Wanted: the piece that passes torque from a rover's axle to its wheel, 25 N m at most.

Stations run outboard from the end of the outer wheel bearing.
- Axle: an 18.02 mm stub, 33.5 long, with a 6 × 6 × 28 key centred at 16.5 and an M6 thread in its end for a screw and a 28 mm washer.
- Bearing: the inner ring, 20 to 27 mm across, is to be clamped at station 0.
- Seal: a 30 mm lip seal sits between 3 and 10, in a cap that ends at 10.
- Wheel: seats at 27, centred by a 32 mm bore 12 deep, held by six M6 screws on a 58 mm circle. Its recess is 71 mm across.
- Motor: six M4 screws on a 70 mm circle lie further inboard, halfway between the wheel's screws by angle. They must be reachable with this piece fitted.

It runs in mud and water. Four a year.

A seal's lip runs on this piece in muddy water, where a coating would wear through. I turn it from 420 stainless steel, which also holds M6 threads in only 6 mm. Annealed, at about 200 HB, it would still be grooved by grit under the lip. So once turned, keyed and tapped, it is hardened to at least 50 HRC; its bore and land are ground after that.

It is pressed onto the stub, so that it can't rock on its key. The key's flank carries 25,000 / 9 / (22 × 2.5) = 50 MPa. The hub's end bears on the bearing's inner ring. Its far end stands 0.5 mm past the stub, so the end screw clamps the whole stack. The keyway runs right through beneath the seal, with 0.3 mm free over the key, and only metal faces close its ends. Left bare under the washer and the screw's head, they would let water get round the lip, so I have both bedded on flange sealant.

The lip's land is 30 mm across and 11 long. It is plunge-ground last, with a 4 mm relief beside it where the wheel runs out.

The flange is 70 mm across, with a 31.94 mm spigot for the wheel. Six open slots, 12 mm wide, let a straight driver through to the motor's screws. The motor can thus be changed without pulling the press fit.

The model, in build123d:

```python
"""Drive flange. z runs outboard; station 0, the end of the outer wheel bearing, is at z = 103.

420 stainless steel, hardened to at least 50 HRC once turned, keyed and tapped; bore and land are ground after that.
"""

from build123d import *

MOTOR_SCREWS = 6
MOTOR_TURN = 30
WHEEL_BEARING = (20, 42, 12)  # 6004-2RS
WHEEL_SPACER = 10
BEARING_AT = 69
BEARING_END = BEARING_AT + 2 * WHEEL_BEARING[2] + WHEEL_SPACER
SEAL = (30, 40, 7)  # DIN 3760
STUB_D = 18
KEY_W = 6
FLANGE_D, FLANGE_T, FLANGE_FACE, SPIGOT_D, SPIGOT_L = 70, 6, 130, 32, 7
WHEEL_PCD = 58
WHEEL_SCREWS = 6
UP = (Align.CENTER, Align.CENTER, Align.MIN)


def half_section(*corners):
    """Half the section of a round piece on XZ. A corner is (r, z), or (r, z, chamfer)."""
    with BuildSketch() as sketch:
        Polygon(*[c[:2] for c in corners], align=None)
        for r, z, size in (c for c in corners if len(c) == 3):
            chamfer(sketch.vertices().sort_by_distance((r, z))[0], size)
    return Plane.XZ * sketch.sketch


def circle_of(diameter, count, start=0, z=0):
    """Places on a bolt circle."""
    return [Rot(0, 0, start + 360 * k / count) * Pos(diameter / 2, 0, z) for k in range(count)]


KEYWAY_TO = STUB_D / 2 + 2.8  # it passes beneath the seal, so the end washer and its screw's head are bedded on flange sealant
SEAL_LAND, RELIEF_W = (BEARING_END + 1, BEARING_END + 12), 4  # plunge-ground for the seal's lip, with a run-out for the wheel
FLANGE_SLOT, FLANGE_SLOT_R = 12, 25  # a straight driver passes through these to the motor's screws

bore, back, end = STUB_D / 2, FLANGE_FACE - FLANGE_T, FLANGE_FACE + SPIGOT_L
land, relief = SEAL[0] / 2, SEAL_LAND[1] + RELIEF_W
with BuildPart() as part:
    revolve(half_section((bore, BEARING_END, 0.5), (13.5, BEARING_END), (13.5, SEAL_LAND[0]), (land, SEAL_LAND[0], 1), (land, SEAL_LAND[1]), (land - 0.5, SEAL_LAND[1]),
                         (land - 0.5, relief), (land + 1, relief), (land + 1, back), (FLANGE_D / 2, back, 0.5),
                         (FLANGE_D / 2, FLANGE_FACE, 0.5), (SPIGOT_D / 2 - 0.03, FLANGE_FACE), (SPIGOT_D / 2 - 0.03, end, 1), (bore, end, 0.5)), Axis.Z)
    with Locations((0, 0, BEARING_END)):
        Box(KEYWAY_TO, KEY_W, end - BEARING_END, align=(Align.MIN, Align.CENTER, Align.MIN), mode=Mode.SUBTRACT)
    with Locations(*circle_of(WHEEL_PCD, WHEEL_SCREWS, z=back)):
        Cylinder(3, FLANGE_T, align=UP, mode=Mode.SUBTRACT)
    with BuildSketch(Plane.XY.offset(back)):
        with PolarLocations(FLANGE_D / 2, MOTOR_SCREWS, MOTOR_TURN):
            SlotCenterToCenter(FLANGE_D - 2 * FLANGE_SLOT_R, FLANGE_SLOT)
    extrude(amount=FLANGE_T, mode=Mode.SUBTRACT)

result = part.part
```
